Under each rotor of a spraying drone a nozzle hangs on this part, clear of the motor housing. Its upper end butts on a flange 409.5 mm above the ground and slips over a spigot 16.45 mm in diameter and 38 mm long, with an M3 thread 30 mm below the flange on the side away from the craft; the nozzle butts on the lower end, with a 16.45 mm neck and hose socket reaching 18 mm up inside, and its tip 72 mm below must stay 150 mm off the ground. A collar pinched round the joint holds the nozzle: it grips the lowest 7 mm of this part and the nozzle's shoulder, which is 19.05 mm in diameter. A 6 mm hose arrives from the craft's side, slanting down, and has to reach that socket without kinking. Crop chemicals run over it, and 1,200 are made a year.

Spigot and hose both ask for a tube. I take stock 6061-T6, 19.05 mm outside with a 1.2 mm wall: its 16.65 mm bore leaves 0.2 mm over the spigot and the nozzle's neck. It is sawn to length and anodised against the chemicals.

The length is 155 mm, which puts the spray tip about 182 mm above the ground. The hose enters through a slot 7 mm wide and 26 mm long, long enough for a 6 mm hose on a slant, in the wall that faces the craft. The slot begins 45 mm down, below the spigot, and ends at 71 mm. That leaves 66 mm in which the hose can straighten before it meets the nozzle's socket.

A single 3.4 mm hole in the opposite wall, 30 mm down, takes the screw into the spigot. The lower end is left plain, for the collar to grip.

The part in CadQuery (millimetres):

```python
"""Drop rod."""

import cadquery as cq

CLEAR = {3: 3.4, 4: 4.5, 5: 5.5}
ROD_D = 19.05
ROD_WALL = 1.2
ROD_L = 155
ROD_SCREW_Z, ROD_SLOT_Z, ROD_SLOT = -30, -58, (26, 7)


rod = cq.Workplane("XY").circle(ROD_D / 2).circle(ROD_D / 2 - ROD_WALL).extrude(-ROD_L)
screw_hole = cq.Workplane("YZ", origin=(0, 0, ROD_SCREW_Z)).circle(CLEAR[3] / 2).extrude(ROD_D)
slot = cq.Workplane("YZ", origin=(0, 0, ROD_SLOT_Z)).slot2D(*ROD_SLOT, angle=90).extrude(-ROD_D)

result = rod.cut(screw_hole).cut(slot)
```
